- Needed: 30 000 a year, one in each servomotor.
- It keeps loose leads off the turning rotor and brake dust off the leads, and carries a small connector.
- Datum: rear face of the connection ring, a board with radii 25.4 to 34.8, 1.6 thick; z rearward.
- Board holes of 1.7 at radius 32.7, at 0° and 240°, are free for locating. Resin is later poured 1.2 deep over the board.
- A rotor 49 across passes through from the rear at assembly.
- A fixed brake plate starts at z 7.25.
- The leads lie outside radius 26.7.
- Connector: 5.6 radially, 9 along the tangent, 4 high, centred at radius 29.6, 0°; its plug is pushed in along the tangent.
- Beside a winding at up to 135 °C; flame-retardant.

Between the passing rotor at radius 24.5 and the leads at 26.7 there is room for one thin sleeve. I mould it in flame-retardant PBT-GF30: 1.2 mm thick, bore radius 25.4, which leaves the rotor 0.9 mm all round. The rear edge of the bore opens to 25.7 to lead the rotor in. At 6.6 mm high it stops 0.65 mm short of the brake plate.

Two feet reach outward, each with a tapered peg of at most 1.5 mm that places it in the board. The resin bonds the feet. They are 1.4 mm thick, so their tops stay 0.2 mm above the resin and the connector's seat stays clean.

The wide foot, 8 mm, carries the connector between the sleeve and a fence 1.5 mm high, which stop it moving radially. Neither stops it along the tangent, where the plug pushes, so it is glued to its seat before the plug goes in. Everything draws along the axis, so a mould of two plates parting under the feet is enough.

The model, in build123d:

```python
"""Lead guard. A sleeve that keeps the leads off the rotor and the brake's dust off the leads; z = 0 on the connection ring, where two pegs place it."""

from math import cos, radians, sin
from build123d import *

ring_r = (25.4, 34.8)
ring_t = 1.6
lead_r = 32.7
guard_wall = 1.2
guard_h = 6.6
guard_foot_t = 1.4
guard_feet = {0: 8, 240: 4}
guard_peg_d = 1.5
brake_socket = (5.6, 9, 4)
brake_socket_r = 29.6
TOP = (Align.CENTER, Align.CENTER, Align.MAX)
OUTWARD = (Align.MIN, Align.CENTER)


def polar(r, angle):
    return r * cos(radians(angle)), r * sin(radians(angle))


def outline(points, plane=Plane.XY):
    """A closed sketch through (x, y) or (x, y, corner radius)."""
    with BuildSketch(plane) as sketch:
        Polygon(*[p[:2] for p in points], align=None)
        for radius in {p[2] for p in points if len(p) > 2}:
            spots = [Vector(p[:2]) for p in points if p[2:] == (radius,)]
            fillet([v for v in sketch.vertices() if any((Vector(v) - s).length < 1e-4 for s in spots)], radius)
    return sketch.sketch


def section(points):
    """A half section through (radius, z), to revolve about z."""
    return outline(points, Plane.XZ)


guard_pegs = [polar(lead_r, a) for a in guard_feet]
guard_foot_r = ring_r[1] - 1


def guard_plan():
    """The guard's two feet."""
    with BuildSketch() as feet:
        for angle, width in guard_feet.items():
            with PolarLocations(ring_r[0] + guard_wall / 2, 1, angle):
                Rectangle(guard_foot_r - ring_r[0] - guard_wall / 2, width, align=OUTWARD)
    return feet.sketch


inner, outer, fence = ring_r[0], ring_r[0] + guard_wall, brake_socket_r + brake_socket[0] / 2 + 0.1
with BuildPart() as guard:
    revolve(section([(inner, 0), (outer, 0), (outer - 0.1, guard_h), (inner + 0.3, guard_h), (inner + 0.1, guard_h - 0.4)]), Axis.Z)
    extrude(guard_plan(), guard_foot_t)
    # The wide foot carries the brake's socket, between the sleeve and a fence
    with Locations((fence, 0, guard_foot_t)):
        Box(guard_foot_r - fence, guard_feet[0], 1.5, align=(Align.MIN, Align.CENTER, Align.MIN))
    with Locations(*guard_pegs):
        Cone(guard_peg_d / 2 - 0.05, guard_peg_d / 2, ring_t - 0.1, align=TOP)

result = guard.part
```
